Two of these, one left and one right, tie a sampler's base to the upright plates behind it; with 250 machines a year that makes 500. Take the middle of the rear end's lower edge as datum, 7 mm above the bench, with y to the rear: the base rests at z = 38.1 with M5 threads at y = -133, -283 and -433 and, on the left only, 4 mm dowels at y = -140 and -426; the upright's face stands 19.05 mm to the outer side, with M5 threads at y = -9 and -70, z = 13 and 29, and 4 mm dowels at z = 21; a rubber foot 12.5 mm across and 10 mm high goes under y = -411, held by an M4 screw that reaches 6 mm into the piece. The base's rear wall has a notch 40 mm wide for the piece, and the inside of its front wall stands at y = -459. When the needle pierces a cap, up to 19 N m bends the piece between base and upright, its front end downward.

Seat height and side face both suit a 38.1 mm square, so I saw 6061 bar to 456 mm and machine only holes. Bending is no issue: 19 N m on the full section is 2 MPa, and the holes leave it under 4 MPa.

Left and right would differ only in their dowel holes. I cut all of them in every bar, and one part serves both places.

The base's two dowels are 286 mm apart, and holding that distance closely in two parts would be costly. The rear dowel gets a round hole that places the base. The front one gets a slot 4.05 mm wide with 0.5 mm of room each way, which only stops it turning.

The base screws are counterbored 5.1 mm from below. The foot sits in a 3 mm recess, which makes up the difference between its 10 mm and the 7 mm available. The bar is anodised.

CAD program (build123d, mm):

```python
"""Base bar."""

import math
from build123d import *

DOWN = (0, 0, -1)
RIGHT = (1, 0, 0)
REAR = (0, 1, 0)
BOTH = (-1, 1)
PITCH = {3: 0.5, 4: 0.7, 5: 0.8}  # ISO metric coarse
CLEAR = {3: 3.4, 4: 4.5, 5: 5.5}
DRILL_POINT, LEAD_IN = 140, 0.4
PIN_GRIP = 0.03
DOWEL_D = 4
DOWEL_HOLE = 6.5
BASE_Y = -312
BASE_PAD_Y = (-150, 0, 150)
BASE_DOWEL_Y = 143  # each way from the base's middle; only the left bar receives these dowels
DOWEL_FLOAT, SLOT_PLAY = 0.5, 0.05  # the front dowel's room each way along its slot in the bar, and across it
BAR, BAR_L, BAR_Y, BAR_Z, BAR_BOLT_SEAT = 38.1, 456, -29, 7, 5.1
FOOT_D = 12.5
FOOT_H = 10
FOOT_Y = (-58, -440)
LEG_BOLT_Y, LEG_BOLT_Z = (-9, -70), (13, 29)  # from the bar's rear lower edge
BAR_SLOT_Y, BAR_HOLE_Y = (BASE_Y + s * BASE_DOWEL_Y - BAR_Y for s in BOTH)
LEG_DOWEL_Z = sum(LEG_BOLT_Z) / 2


def at(way, *points, x=None, on=Location()):
    """A place at each point of the frame on, with its z along way."""
    return [on * Location(Plane(p, x_dir=x or (REAR if way[0] else RIGHT), z_dir=way)) for p in points]


def along(y):
    """Sketch plane at y, drawn in (x, z); it extrudes to the front."""
    return Plane.XZ.offset(-y)


def level(z):
    """Sketch plane at z, drawn in (x, y); it extrudes upward."""
    return Plane.XY.offset(z)


def rect(u0, u1, v0, v1, r=0, mode=Mode.ADD):
    with Locations(((u0 + u1) / 2, (v0 + v1) / 2)):
        if r:
            RectangleRounded(abs(u1 - u0), abs(v1 - v0), r, mode=mode)
        else:
            Rectangle(abs(u1 - u0), abs(v1 - v0), mode=mode)


def half_section(*points):
    """The outline of a round piece from (diameter, z) points, to revolve about z."""
    return Face(Wire.make_polygon([(d / 2, 0, z) for d, z in points]))


def hole(d, depth, sink=0, bore=None, point=False, lead=False, angle=DRILL_POINT):
    """A hole down from each current place, with a countersink, a counterbore (diameter, depth), a lead-in or the drill's point."""
    first = bore[0] if bore else d
    sink = first + 2 * LEAD_IN if lead else sink
    mouth = [(sink, 0), (first, (first - sink) / 2)] if sink else [(first, 0)]
    mouth += [(first, -bore[1]), (d, -bore[1])] if bore else []
    tip = d / 2 / math.tan(math.radians(angle / 2)) if point else 0
    add(Solid.revolve(half_section((0, 0), *mouth, (d, -depth), (0, -depth - tip)), 360, Axis.Z), mode=Mode.SUBTRACT)


def tapped(d, depth):
    """A blind thread, and its core hole two pitches deeper."""
    hole(d, depth)
    hole(d - PITCH[d], depth + 2 * PITCH[d], point=True)


def dowel_hole(tight):
    hole(DOWEL_D + (-PIN_GRIP if tight else PIN_GRIP), DOWEL_HOLE, point=True, lead=True)


with BuildPart() as bar:
    with BuildSketch(along(0)):
        rect(-BAR / 2, BAR / 2, 0, BAR)
    extrude(amount=BAR_L)
    with Locations(*at(DOWN, *[(0, BASE_Y + y - BAR_Y, 0) for y in BASE_PAD_Y])):
        hole(CLEAR[5], BAR, bore=(9.5, BAR_BOLT_SEAT))
    with Locations(*at(DOWN, (0, FOOT_Y[1] - BAR_Y, 0))):
        hole(FOOT_D + 0.5, FOOT_H - BAR_Z)
    with Locations(*at(DOWN, (0, FOOT_Y[1] - BAR_Y, FOOT_H - BAR_Z))):
        tapped(4, 7.5)
    with Locations(*at(RIGHT, *[(BAR / 2, y, z) for y in LEG_BOLT_Y for z in LEG_BOLT_Z])):
        hole(CLEAR[5], BAR)
    for s in BOTH:  # one bar serves either side
        with Locations(*at((s, 0, 0), *[(s * BAR / 2, y, LEG_DOWEL_Z) for y in LEG_BOLT_Y])):
            dowel_hole(tight=False)
    with Locations((0, BAR_HOLE_Y, BAR)):  # the hole places the base, and the slot only keeps it from turning
        dowel_hole(tight=False)
    with BuildSketch(level(BAR)):
        with Locations((0, BAR_SLOT_Y)):
            SlotCenterToCenter(2 * DOWEL_FLOAT, DOWEL_D + SLOT_PLAY, rotation=90)
    extrude(amount=-DOWEL_HOLE, mode=Mode.SUBTRACT)
    chamfer(bar.edges(Select.LAST).group_by(Axis.Z)[-1], LEAD_IN)

result = bar.part
```
